A battery of up to 0.95 kg is strapped on the flat top plate of a quadcopter and must not slide or rest on metal. From the plate's centre, x across and y aft, button screws with heads 5.7 across and 1.65 high stand at (±14.5, ±37), and the plate is 34 mm wide between them. The pad stays on the plate when batteries are changed. Flying is in dry weather. 500 a year.

The pad has two jobs: to lift the battery over the screw heads and to grip it. Rubber 3 mm thick leaves 3 − 1.65 = 1.35 mm above the heads for the pad to squash under the straps.

At 26 x 62 mm it fits on the plate and between the four heads. A battery at rest presses on it with only 9.3/1,612 = 0.006 MPa, so the straps supply most of the grip. A diamond pattern of grooves, 0.3 wide and 0.3 deep at 2 mm pitch, roughens the face. It stops about 1 mm short of the edge, so the rim stays whole. The rubber is self-adhesive sheet. One laser engraves the grooves and cuts the outline, which needs no die, and the 3 mm corner radii make the corners less ready to peel.

The model, in FreeCAD:

```python
"""Battery pad. Origin in the middle of its underside, which is stuck down 2 mm aft of the plate's centre; y aft, z up."""

import math
import FreeCAD as App
import Part
from FreeCAD import Vector

GRIP_L = 62
GRIP_W = 26
GRIP_T = 3
GRIP_R = 3
GRIP_PITCH, GRIP_GROOVE, GRIP_DEPTH, GRIP_BORDER = 2, 0.3, 0.3, 1.2


def grip_lines():
    """The crossed grooves of the battery pad, end to end."""
    a, b, step = GRIP_W / 2 - GRIP_BORDER, GRIP_L / 2 - GRIP_BORDER, GRIP_PITCH * math.sqrt(2)
    count = int((a + b - GRIP_R) / step)
    rising = [((max(-a, -b - c), max(-a, -b - c) + c), (min(a, b - c), min(a, b - c) + c)) for c in (k * step for k in range(-count, count + 1))]
    return [rising, [((-p[0], p[1]), (-q[0], q[1])) for p, q in rising]]


pad = Part.makeBox(GRIP_W, GRIP_L, GRIP_T, Vector(-GRIP_W / 2, -GRIP_L / 2, 0))
pad = pad.makeFillet(GRIP_R, [e for e in pad.Edges if abs(e.CenterOfMass.z - GRIP_T / 2) < 1e-6])

for lines in grip_lines():
    grooves = []
    for start, end in lines:
        p, q = Vector(*start, GRIP_T), Vector(*end, GRIP_T)
        across = Vector(0, 0, 1).cross(q - p).normalize() * (GRIP_GROOVE / 2)
        outline = Part.makePolygon([p - across, q - across, q + across, p + across, p - across])
        grooves.append(Part.Face(outline).extrude(Vector(0, 0, -GRIP_DEPTH)))
    pad = pad.cut(grooves).removeSplitter()

result = pad
Part.show(result)
```
